A brass pin must make sure contact in a 4 mm bore, yet pull out by hand with roughly 5 to 10 N. Design the spring that bridges the gap, 4,000 a year. From the pin's shoulder, a 3.9 mm collar ends at 6 mm, a 3 mm diameter runs from 6.75 to 8.2 mm, and the pin then tapers to 2.4 mm just below a flat seat at 18.45 mm. A 0.9 mm spigot rises from the seat and will be riveted over. The whole must end by 19 mm. It carries 0.2 A near salty buffer and is mated several times a day.

Several separate contacts are safer than one, so the spring is a cross of 0.25 mm strip with four leaves folded down along the pin. Phosphor bronze conducts, springs well and can be blanked and bent in one small tool. Nickel plating guards it from the buffer.

A 1 mm hole in the crown drops over the spigot, and riveting holds it. Each leaf, 1.5 mm wide, bows outward to a crest 14 mm from the shoulder and returns to rest on the 3 mm diameter at 7.8 mm. Its free end lies against the pin, inside the bore's radius, so it does not catch as the pin enters or leaves.

At the crest the leaf's edges stand at √(2.055² + 0.75²) = 2.19 mm radius, so the bore presses them in by about 0.2 mm. I estimate 3.8 N a leaf. With friction of 0.45, four leaves give about 7 N of pull, to be tested.

The part in build123d (millimetres):

```python
"""Contact spring. Four bowed leaves that hang from the pin's riveted tip and rest on its root."""

from build123d import *

BANANA_L = 19
ROOT_D = 3
CROWN_Z = 18.45
RIVET_D = 0.9
LEAF_T, LEAF_W, LEAF_R = 0.25, 1.5, 0.5
LEAF = [(1.5, CROWN_Z + LEAF_T / 2), (1.93, 14), ((ROOT_D + LEAF_T) / 2, 7.8)]  # the leaf's middle; a 4 mm bore presses its crest in by 0.2, with 3.8 N


def mirrored(half):
    """An outline that is symmetric about x = 0, from its right half."""
    return half + [(-x, y) for x, y in reversed(half)]


with BuildPart() as spring:
    for plane in (Plane.XZ, Plane.YZ):
        with BuildSketch(plane):
            with BuildLine():
                FilletPolyline(mirrored(LEAF[::-1]), radius=LEAF_R + LEAF_T / 2)
            trace(line_width=LEAF_T)
        extrude(amount=LEAF_W / 2, both=True)
    with Locations((0, 0, BANANA_L)):
        Hole(RIVET_D / 2 + 0.05)

result = spring.part
```
